Behind each thumb stick of a toy transmitter hangs a bought joystick module. Design the piece that carries it. Datum: the stick's axis at the panel's front face, z toward the pilot, in mm.

- Panel: back face at z -1.6. Four 2 x 8 tapping screws come through it from the front at (±15.2, ±15.2), their tips at z -7.
- Joystick: a 26 x 22 carrier board, underside at z -17.2, fixed from the front by two 2 x 6 tapping screws at (-11, -5) and (11, 5), tips at z -22. Its lead leaves the underside at (0, -6).
- A dome of radius 12.8 swings 25° each way about the pivot at z -9.7 and must stay free.
- Load: 1 N sideways from the thumb, 27.8 in front of the panel.
- Indoors and dry. 200,000 a year.

The thumb's moment about the panel's back is 1 x (27.8 + 1.6) = 29 N mm. Across screws 30.4 mm apart that is about 1 N a pair, so stiffness and moulding decide the shape.

It is a 35.6 mm square ABS plate, 1.6 mm thick, with four posts that stand against the panel. The posts are at the corners, outside the dome's swing. The front screws have 5.4 mm of thread in them.

A solid post 15.6 mm long would sink and cool slowly. Each is therefore cored from both ends: a 1.6 mm pilot from the front and a 2.3 mm hole from the back, meeting at z -8.4. The mould opens in a straight line.

The joystick's board lies on the plate. Two short bosses behind it give its screws their length. A 14 x 20 mm window lets the lead out and saves material.

The model, in OpenSCAD:

```openscad
// Stick cradle. Carries a joystick behind its bezel.

$fn = 96;
eps = 0.01;

TX_WALL = 1.6;
BEZEL_SCREW = 15.2;
CRADLE_Z = -17.2;
JOYSTICK_SCREWS = [[-11, -5], [11, 5]];
TX_PILOT_D = 1.6;
TX_BOSS_D = 4.2;

function lean(height, angle) = abs(height) * tan(angle);

function corners(x, y) = [for (i = [1, -1], j = [1, -1]) [i * x, j * y]];

module rounded_rectangle(x, y, r) {
    offset(r = r)
        square([x - 2 * r, y - 2 * r], center = true);
}

// A round post or core pin along Z: d at its tip, thicker toward its root.
module post(at, d, root, tip, draft = 0.6) {
    translate([at[0], at[1], root])
        rotate([tip > root ? 0 : 180, 0, 0])
            cylinder(h = abs(tip - root), r1 = d / 2 + lean(tip - root, draft), r2 = d / 2);
}

// The hole for a tapping screw, with draft for its core pin.
// It runs down from its mouth and opens both ends.
module pilot(at, d, mouth, end) {
    post(at, d + 0.06 - 2 * lean(mouth - end + eps, 0.6), mouth + eps, end - eps);
}

module cradle() {
    difference() {
        union() {
            translate([0, 0, CRADLE_Z - TX_WALL])
                linear_extrude(TX_WALL)
                    difference() {
                        rounded_rectangle(2 * BEZEL_SCREW + 5.2, 2 * BEZEL_SCREW + 5.2, 2.6);
                        rounded_rectangle(14, 20, 3);
                    }
            for (at = corners(BEZEL_SCREW, BEZEL_SCREW))
                post(at, TX_BOSS_D + 0.3, CRADLE_Z - eps, -TX_WALL);
            for (at = JOYSTICK_SCREWS)
                post(at, TX_BOSS_D, CRADLE_Z - TX_WALL + eps, CRADLE_Z - 5.2);
        }
        for (at = corners(BEZEL_SCREW, BEZEL_SCREW)) {
            pilot(at, TX_PILOT_D, -TX_WALL, -8.4);
            post(at, 2.3, CRADLE_Z - TX_WALL - eps, -8.4);
        }
        for (at = JOYSTICK_SCREWS)
            pilot(at, TX_PILOT_D, CRADLE_Z, CRADLE_Z - 5.2);
    }
}

cradle();
```
